Design the long rail of a robot's floor stand. It ties the front leg to the rear leg on one side and carries two posts of the cabinet above.

- Legs: 60 mm square with 6 mm corner radii, facing sides 700 mm apart, tops 185 mm above the floor.
- Pads 60 mm wide lie on the leg tops and run 115 mm inward over the rail, at the same 185 mm.
- Each post stands on a pad, centred 65 mm in from the leg's face, and presses down with up to 3.1 kN in an emergency stop.
- The rail's centre line lies 4 mm outboard of the legs' axes.
- It works among oil and dust, and 400 are needed a year.

Two posts press on this rail close to its ends, so it is a short-armed beam: 3.1 kN x 65 mm = 200 N m. A 40 x 60 x 3 hollow section standing on edge has a modulus of about 8.5 cm³, which gives 24 MPa. S235 has ample reserve, and the depth keeps the cabinet from rocking.

The width comes from the leg. Its flat between the corner radii is 48 mm, and the rail sits 4 mm off centre. A 40 mm rail then reaches exactly to the edge of the flat and can be welded all round without filling a corner.

The length is the gap between the legs, 700. Both ends are sawn square, and the top lies flush with the legs so that the pads bear on both. The weld across the top is ground flush before the pads go on, or its bead would hold them off. There are no holes; it is painted with the stand.

The model, in FreeCAD:

```python
"""Stand side rail. Its section is centred on the origin with Y up, and it runs along Z from the rear leg's face to the front leg's."""

import FreeCAD as App
import Part
from FreeCAD import Vector

LEG = 60
STAND_D = 820

# EN 10219 hollow section, along Z.
w = 40
h = 60
wall = 3
length = STAND_D - 2 * LEG
corner = 2 * wall


def rounded_bar(w, h, r):
    """Solid bar centred on the Z axis, with its four long edges rounded."""
    bar = Part.makeBox(w, h, length, Vector(-w / 2, -h / 2, 0))
    long_edges = [e for e in bar.Edges if abs(e.CenterOfMass.z - length / 2) < 0.01]
    return bar.makeFillet(r, long_edges)


outer = rounded_bar(w, h, corner)
inner = rounded_bar(w - 2 * wall, h - 2 * wall, corner - wall)

result = outer.cut(inner)
Part.show(result)
```
